Between joints the robot's iron dips into a cleaner, where an air jet and brass wool strip off old solder. A tray inside the cleaner's box catches the waste, and the operator lifts it out by hand to empty it.

Datum: the outer face of the box's front wall, in the middle of its width, at the underside of its floor; y rearwards, z up. The box is open on top, 66 mm wide, 134 mm long and 76 mm high outside, with 1.2 mm walls. An air valve low on one side wall reaches up to z 27. The jet comes in over the front wall, ending at y 8, z 82, and blows rearwards, 22° downwards and turned 25° away from the valve's side. The tray also carries a 25 g wool pad and a loose sheet hood 51 mm wide.

Hot solder drops and flux fall into it. One per robot: 120 a year.

The tray hangs from the box's rim, so it needs no fastening and lifts straight out. I fold it from 1 mm 304 stainless: solder hardly sticks to it, and there is no paint to burn.

The floor is at z 30, 3 mm above the valve. The body is 56 mm wide and runs from y 11 to 128, clear of all four walls. The long sides fold outwards into rims that rest on the box. The rear end goes on over the wall as a tab, 12 mm beyond the box, to grip.

The four walls fold up from one blank, and the corners stay open by about 1.4 mm. That saves welding, but dust and solder beads smaller than that can fall through.

The rims reach 37 mm from the middle, 4 mm beyond the box on each side. Flush with the box, each would have only the wall's 1.2 mm to lie on, yet the tray can slide 3.8 mm sideways before it meets the box. A larger push than 1.2 mm, which the slanting jet can give, would then let one side drop. With the wider rims both stay on their walls wherever the tray slides: after the full 3.8 mm the trailing rim still reaches 33.2 mm, just past the wall's outer face at 33 mm. So the tray needn't be set down centred.

CAD program (CadQuery, mm):

```python
"""Waste tray."""

import cadquery as cq

CLEANER_SIZE = (66, 134, 76)
WASTE_Z = 30
WASTE_HALF = 28
WASTE_Y = (11, 128)
WASTE_TAB = 12


def rounded(sheet, corners, radius):
    """Fillets the edges whose midpoints are given."""
    edges = [sheet.edges(cq.selectors.NearestToPointSelector(c)).val() for c in corners]
    return sheet.newObject(edges).fillet(radius)


t = 1  # sheet thickness, and the inside radius of its bends
rim, top = CLEANER_SIZE[0] / 2 + 4, CLEANER_SIZE[2]  # the rims overhang the box, so that both stay on its walls wherever the tray slides
front, rear = WASTE_Y
tab = CLEANER_SIZE[1] + WASTE_TAB
middle = (front + rear) / 2

# floor and long walls, with their rims
wall = [(WASTE_HALF, WASTE_Z), (WASTE_HALF, top), (rim, top)]
inside = [(rim, top + t), (WASTE_HALF - t, top + t), (WASTE_HALF - t, WASTE_Z + t)]
half = wall + inside
sides = (
    cq.Workplane("XZ", origin=(0, front + 2 * t, 0))
    .polyline(half + [(-x, z) for x, z in half[::-1]])
    .close()
    .extrude(-(rear - front - 4 * t))
)
sides = rounded(
    sides,
    [(s * x, middle, z) for s in (-1, 1) for x, z in [(WASTE_HALF - t, WASTE_Z + t), (WASTE_HALF, top)]],
    t,
)
sides = rounded(
    sides,
    [(s * x, middle, z) for s in (-1, 1) for x, z in [(WASTE_HALF, WASTE_Z), (WASTE_HALF - t, top + t)]],
    2 * t,
)

# floor and end walls, of which the rear one goes on as a tab
ends = (
    cq.Workplane("YZ")
    .polyline([
        (front, top), (front, WASTE_Z), (rear, WASTE_Z), (rear, top), (tab, top),
        (tab, top + t), (rear - t, top + t), (rear - t, WASTE_Z + t), (front + t, WASTE_Z + t), (front + t, top),
    ])
    .close()
    .extrude(WASTE_HALF - 2 * t, both=True)
)
ends = rounded(ends, [(0, front + t, WASTE_Z + t), (0, rear - t, WASTE_Z + t), (0, rear, top)], t)
ends = rounded(ends, [(0, front, WASTE_Z), (0, rear, WASTE_Z), (0, rear - t, top + t)], 2 * t)

tray = sides.union(ends)  # it is lifted out by the tab

result = tray
```
